Each end of a bench vacuum pump's crankcase, 95 mm square, needs a cover that holds the pump head shut and comes off for service at the bench. From the crankcase's end face outward, it presses on the head's 92 mm rim at 5 mm, clears an 85 mm body up to 12.2 mm, keeps in place a port block of 68 × 32 mm that ends at 29.2 mm, and squeezes the 3 mm rubber cushion on that block to 2.3 mm. The block has two round ducts that run forward to 43.4 mm from centre, 11.6 mm thick at the block and 18.8 mm at the mouth; two pipe stems, 13.5 mm thick, screw into them from the front 22 mm out and 18 mm either side of centre. Four M6 threads, 14 mm deep, wait on a 76 mm square, 1 bar may act on the 85 mm within the diaphragm's seal, the pump's width leaves 49 mm, and 3,000 covers are needed a year in a laboratory at up to 60 °C.

The cover must press on two levels at once: the head's rim, and the cushion behind the port block. One stiff die casting in A380 fixes both. Its seats are milled, its port holes drilled, and it is powder coated.

The shell is 34 mm high with 3 mm walls. Its floor lies at 29.2 + 2.3 = 31.5 mm, which sets the cushion's squeeze. Ribs on the floor locate the port block. Others beside the corner posts press on the head's rim close to the screws.

The rim needs a 92.4 mm bore, 5 mm deep, and in a 95 mm square that leaves 1.3 mm of wall. A round collar of 99 mm brings it to about 3.3 mm.

One bar on 85 mm is 5,670 mm² × 0.1 = 567 N, or 142 N a screw, besides the squeeze. The screw heads sit in counterbores 7 mm deep and are reached from outside. The 14.5 mm port holes let the stems pass without touching.

The block's ducts need more room than a plain floor gives. Their mouths rise to 22 + 9.4 = 31.4 mm, only 0.1 mm under the floor, and their edge would run about 0.14 mm into the 1 mm radius where the floor meets the front wall. So a round hollow on each duct's axis, 20 mm across, sinks the floor by up to 0.5 mm from the front wall to about 30 mm from centre, with a radius of only 0.5 mm at the wall. It clears the mouth by 0.6 mm around and 0.25 mm in front, and leaves 1.4 mm of metal under the sunk fields outside.

The part in build123d (millimetres):

```python
"""Housing cover."""

from math import radians, tan
from build123d import *

UP = (Align.CENTER, Align.CENTER, Align.MIN)
CUT = Mode.SUBTRACT
DRAFT = 1
BLOCK = 95
HEAD_SCREWS, HEAD_SCREW_Z = 76, 27
PILOT_H = 3
HEAD_D = 92
STEP_D = 85
STEP_Z = 8
VALVE_Z = 18
COVER_T, COVER_WALL, COVER_FLOOR, RING_D, RING_H = 34, 3, 31.5, 99, 10
PORT_X, PORT_Z, PORT_HOLE = 18, 22, 14.5
COVER_STEP = STEP_Z - PILOT_H
INSERT_Z = VALVE_Z - PILOT_H
INSERT_W = 32
INSERT_FRONT = 43.4
BOSS_D = 18.8  # mouths of the insert's ducts


def round_corners(section, outline):
    for r, z, radius in (corner for corner in outline if len(corner) == 3):
        fillet(section.vertices().sort_by_distance((r, z))[0], radius)


def turned(*outline):
    """A solid of revolution about z from (radius, height) corners; a third number rounds the corner."""
    with BuildPart() as solid:
        with BuildSketch(Plane.XZ) as section:
            Polygon(*[corner[:2] for corner in outline], align=None)
            round_corners(section, outline)
        revolve(axis=Axis.Z)
    return solid.part


def tapered(d, start, end, draft=DRAFT):
    """A drafted round of diameter d at height start, narrowing toward end."""
    return turned((0, start), (d / 2, start), (d / 2 - abs(end - start) * tan(radians(draft)), end), (0, end))


INSERT_PORTS = [Plane((x, -INSERT_FRONT, PORT_Z), (1, 0, 0), (0, -1, 0)).location for x in (-PORT_X, PORT_X)]


def cover_room():  # between four corner posts
    with BuildPart() as room:
        with BuildSketch() as mouth:
            Rectangle(BLOCK - 2 * COVER_WALL, BLOCK - 2 * COVER_WALL)
            with GridLocations(BLOCK, BLOCK, 2, 2):
                RectangleRounded(33.6, 33.6, 7.3, mode=CUT)
            fillet(mouth.vertices().sort_by_distance((0, 0))[-8:], 2)
        extrude(amount=COVER_FLOOR)
        draft(room.faces().filter_by(Plane.XY, reverse=True), Plane.XY, 1.5)
        fillet(room.edges().group_by(Axis.Z)[-1], 1)
    return room.part


def cover_casting(stock=0):
    with BuildPart() as cover:
        with BuildSketch():
            RectangleRounded(BLOCK, BLOCK, 2)
        extrude(amount=COVER_T, taper=0.8)
        fillet(cover.edges().group_by(Axis.Z)[-1], 1)
        add(tapered(RING_D, 0, RING_H, 1.5))
        add(cover_room(), mode=CUT)
        hollow = BOSS_D / 2 + 0.6
        with Locations(INSERT_PORTS):  # sinks the floor over the mouths of the ducts
            add(turned((0, 0.25), (hollow, 0.25, 0.5), (hollow, -12.5), (0, -12.5 - hollow)), mode=CUT)
        with BuildSketch(Plane.XY.offset(COVER_FLOOR)):  # ribs that press on the head's rim
            with PolarLocations(STEP_D / 2 + 4.9, 4, 45):
                RectangleRounded(10, 6.5, 2)
        extrude(amount=-COVER_FLOOR, taper=1.5)
        with BuildSketch(Plane.XY.offset(COVER_FLOOR)):  # ribs that locate the insert
            with Locations((0, INSERT_W / 2 + 2)):
                Rectangle(BLOCK - 4, 3.6)
            with PolarLocations(PORT_X + INSERT_W / 2 + 0.1, 2):
                Rectangle(11.5, 3.6, align=(Align.MIN, Align.CENTER))
            with Locations((0, -INSERT_W / 2 - 0.6)):
                Rectangle(3.6, 29, align=(Align.CENTER, Align.MAX))
        extrude(amount=INSERT_Z + 2 - COVER_FLOOR, taper=2)
        with BuildSketch(Plane.XY.offset(COVER_FLOOR)):  # a low one passes over its ducts
            with Locations((0, -INSERT_W / 2 - 2)):
                Rectangle(BLOCK - 4, 3.6)
        extrude(amount=-3.2, taper=3)
        with GridLocations(HEAD_SCREWS, HEAD_SCREWS, 2, 2):
            add(tapered(8, 0, HEAD_SCREW_Z, 1.5), mode=CUT)
            add(tapered(12.5, COVER_T, HEAD_SCREW_Z, 3), mode=CUT)
        with Locations((-PORT_X, -36), (PORT_X, -36)):  # sunk fields beside the ports
            add(tapered(9, COVER_T, COVER_T - 0.6, 15), mode=CUT)
        if stock:
            extrude(cover.faces().sort_by(Axis.Z)[0], stock)
    return cover.part


with BuildPart() as cover:
    add(cover_casting())
    Cylinder(HEAD_D / 2 + 0.2, COVER_STEP, align=UP, mode=CUT)
    with Locations(INSERT_PORTS):
        Cylinder(PORT_HOLE / 2, 6, align=UP, mode=CUT)

result = cover.part
```
